A hot exhaust pipe rises right behind the driver's seat, and nobody may be able to touch it.

The pipe is 45 mm in diameter. Its centre line stands upright 50 mm ahead of a flat sheet-steel screen, on the driver's side. At 2,490 mm above the ground it bends 65° to the rear, over the screen's top. The screen reaches from 1,335 to 2,400. The seat's back comes within 123 mm of it. The pipe comes up bare through the driver's floor, whose top lies at 1,276 mm. From there up to 1,310 mm a foot plate of the roof frame stands 60 mm to the right of the pipe's centre line.

Cover the upright pipe from the floor to the bend. A second cover of the same inside width and depth takes over there along the sloping tail and is welded to this one, and the two are to meet without a gap. Heat must get out, but fingers must not reach the pipe. Rain and exhaust heat will attack any paint. Ten a year.

Paint would burn off here, so I use bare 304, 1.5 mm thick, laser-cut and folded to a hat section. The screen closes its open back from 1,335 to 2,400 mm. In the last 60 mm above that, a driver who reaches over the screen could touch the pipe. So I ask the screen's designer for a 1.5 mm plate of 304, 102 mm wide, screwed to the front of the screen, between the flanks, from 2,380 to 2,460 mm. I ask the next cover's designer to close that cover underneath too, by a plate that is screwed on last. Neither plate may be welded in beforehand, because the two covers go over the pipe from the front, through their open backs.

A guard that started level with the screen, at 1,335 mm, would leave 59 mm of hot pipe bare above the floor. Face and flanks therefore run 54 mm further down, to 1,281 mm, but without feet there, which would hit the foot plate; the flank itself clears it by 6 mm. I ask the screen's designer for a second such plate, screwed to the screen's lower edge, to close their back from 1,281 to 1,355 mm.

Inside it measures 104 × 98 mm. That leaves 29 mm of air beside the pipe and 25 mm in front of it, and the outside stays 23 mm clear of the seat's back.

Fourteen slots in each flank let the heat out. They are 60 mm long but only 8 mm wide, too narrow for a finger to reach the pipe. The face toward the driver stays closed.

The top is cut at 32.5°, half the pipe's bend, through the corner of its centre line. The next cover, cut the same way, then meets it along both flanks. Across the face both sheets end square. If they ended level with the start of the corner bends, a gap of 1.6 mm inside and 3.2 mm outside would be left. So my face runs 0.9 mm further, and I ask the next cover's designer for the same. That leaves 0.1 mm inside for fitting and 1.7 mm outside, which the weld fills.

Feet of 28 mm lie on the screen, each with four holes for M6 bolts at 325 mm pitch. The holes reach from 45 mm above the screen's lower edge to 45 mm below its top edge.

The three closing plates are pieces of their own and not in this model. Only with all three in place is the pipe out of reach, so the engine must not run without them.

The model, in FreeCAD:

```python
"""Stack guard."""

import math

import FreeCAD as App
import Part
from FreeCAD import Vector

CANOPY = (70, 70, 4)
STACK_Y = 1255
STACK_Z = (1215, 2490)
STACK_LEAN = 65
STACK_GUARD = (104, 98)
STACK_GUARD_T = 1.5
STACK_GUARD_FOOT = 28
STACK_GUARD_LOW = 1281  # 5 above the driver's floor
GUARD_VENT = (60, 8)
CANOPY_Y = (1240, 2450)
SCREEN_Y = CANOPY_Y[0] - CANOPY[1] / 2
SCREEN_Z = (1335, 2400)
SCREEN_SCREWS = range(1380, 2400, 325)
CLEAR = {3: 3.2, 4: 4.5, 5: 5.5, 6: 6.6, 8: 9, 10: 11, 12: 13.5, 14: 15.5}
Y = Vector(0, 1, 0)


def tan(degrees):
    return math.tan(math.radians(degrees))


def mirrored(half):
    """The corners of an outline that is symmetric about x = 0, from its right half."""
    return half + [(-x, y) for x, y in half[::-1]]


def plate(points, way):
    """A flat outline through 3D corners, extruded by the vector way."""
    return Part.Face(Part.makePolygon(points + points[:1])).extrude(way)


def both(size):
    return (-size / 2, size / 2)


def bend_radius(thick):
    return thick if thick < 3 else 2 * thick


def folded(half, outer, thick, low, high):
    """Sheet folded about z, from the right halves of its two sides: half and outer, each foot, bend, bend."""
    side, other = mirrored(half), mirrored(outer)
    sheet = plate([Vector(x, y, low) for x, y in side + other[::-1]], Vector(0, 0, high - low))
    radius = bend_radius(thick)
    for corners, r in (
        (mirrored([half[1], outer[2]]), radius + thick),
        (mirrored([outer[1], half[2]]), radius),
    ):
        middles = [Vector(x, y, (low + high) / 2) for x, y in corners]
        edges = [e for e in sheet.Edges if any(e.CenterOfMass.distanceToPoint(m) < 0.01 for m in middles)]
        sheet = sheet.makeFillet(r, edges)
    return sheet


def vent(y, z, long, high, x, through):
    """A slot along y, centred on (y, z), that runs from x along +x."""
    r = high / 2
    start, end = y - long / 2 + r, y + long / 2 - r
    a, b = Vector(x, start, z - r), Vector(x, end, z - r)
    c, d = Vector(x, end, z + r), Vector(x, start, z + r)
    curves = [
        Part.LineSegment(a, b),
        Part.Arc(b, Vector(x, end + r, z), c),
        Part.LineSegment(c, d),
        Part.Arc(d, Vector(x, start - r, z), a),
    ]
    return Part.Face(Part.Wire([curve.toShape() for curve in curves])).extrude(Vector(through, 0, 0))


def guard_screws():
    return [(x, z) for x in both(STACK_GUARD[0] + STACK_GUARD_FOOT + 4) for z in SCREEN_SCREWS]


def guard_mitre(y):
    """Where guard and cowl meet, so far out from the screen: from the corner of the stack's path."""
    return (y - STACK_Y + SCREEN_Y) * tan(STACK_LEAN / 2)


(wide, deep), low = STACK_GUARD, STACK_GUARD_LOW
near, far = STACK_GUARD_T + bend_radius(STACK_GUARD_T), deep - 0.1  # the faces' inner edges meet with 0.1 for fitting
foot, top = (STACK_Z[1] + guard_mitre(y) for y in (near, far))

t = STACK_GUARD_T
guard = folded(
    [(wide / 2 + STACK_GUARD_FOOT, 0), (wide / 2, 0), (wide / 2, deep)],
    [(wide / 2 + STACK_GUARD_FOOT, t), (wide / 2 + t, t), (wide / 2 + t, deep + t)],
    t, low, top,
)

across = Vector(2 * wide, 0, 0)
mitre = [(0, foot), (near, foot), (far, top), (0, top)]
guard = guard.cut(plate([Vector(-wide, y, z) for y, z in mitre], across))
# no feet below the screen: the roof frame's foot plate is there
guard = guard.cut(Part.makeBox(2 * wide, near, SCREEN_Z[0] - low, Vector(-wide, 0, low)))

holes = [Part.makeCylinder(CLEAR[6] / 2, t, Vector(x, 0, z), Y) for x, z in guard_screws()]
guard = guard.cut(holes)

# each vent goes through both sides
vents = [vent(deep / 2, z, *GUARD_VENT, -wide, 2 * wide) for z in range(low + 50, STACK_Z[1] - 50, 80)]
guard = guard.cut(vents)

result = guard.removeSplitter()
Part.show(result)
```
